Motors sold online travel singly by parcel, and the power connector on top takes the knocks. We want a protective cover for it, 40,000 a year, that the customer takes off by hand and throws away or keeps.

The connector has a round threaded shell, 28.6 mm in diameter, standing 19 mm above a square flange. Its four contacts end below the shell's rim. Four screw heads, 5.6 mm across, sit on the flange at the corners of a 27 mm square centred on the shell. The cover must stay on through drops and vibration and keep dust out. It may rise up to 45 mm above the flange.

The cover has to grip a thread without a fastener and come off by hand, so I mould it in soft TPE and let it stretch.

Its mouth is 28.5 mm inside, just under the shell's size, and starts easily. The inside narrows by about 0.7° upward, so at the shell's rim it is about 0.5 mm too small across and holds there. The same taper lets the moulding leave its core.

The screw heads set the wall. Their inner edges lie 16.3 mm from the centre and the shell's surface 14.3 mm, so less than 2 mm is available; with a wall of 1.75 mm the cover slips between them down to the flange.

It is 30 mm high with a rounded shoulder, and 32 mm with the small nub on the crown. That puts the middle of the crown about 9 mm above the level of the rim, room for the soft top to give under a blow.

CAD program (CadQuery, mm):

```python
"""Power cap."""

import math
import cadquery as cq

DRAFT = 1.5
POWER_SHELL = 28.6
POWER_CAP = dict(bore=POWER_SHELL, wall=1.7, height=30, shoulder=8, drip=3.4)


def lean(height, angle=DRAFT):
    return height * math.tan(math.radians(angle))


def profile(points):
    """A face through corners (u, v) or (u, v, radius)."""
    corners = [p[:2] for p in points]
    sketch = cq.Sketch().polygon(corners + corners[:1])
    for u, v, radius in (p for p in points if len(p) == 3):
        corner = cq.selectors.NearestToPointSelector((u, v, 0))
        sketch = sketch.vertices(corner).fillet(radius).reset()
    return sketch


def cap_room(bore, wall, height, shoulder, drip):
    """Half section of a cap's inside, which narrows to grip the shell."""
    r, top = (bore - 0.1) / 2, height - wall
    return [(0, 0), (r, 0), (r - lean(top, 0.6), top - bore / 9, shoulder - wall), (0, top)]


def cap(bore, wall, height, shoulder, drip):
    r = bore / 2 + wall
    outside = [
        (0, 0),
        (r, 0),
        (r - lean(height, 0.6), height - bore / 9, shoulder),
        (drip * 1.1, height - 0.3, drip),
        (drip * 0.3, height + drip * 0.6, drip * 0.5),
        (0, height + drip * 0.6),
    ]
    body = cq.Workplane("XZ").placeSketch(profile(outside)).revolve(360, (0, 0, 0), (0, 1, 0))
    room = (
        cq.Workplane("XZ")
        .placeSketch(profile(cap_room(bore, wall, height, shoulder, drip)))
        .revolve(360, (0, 0, 0), (0, 1, 0))
    )
    return body.cut(room)


result = cap(**POWER_CAP)
```
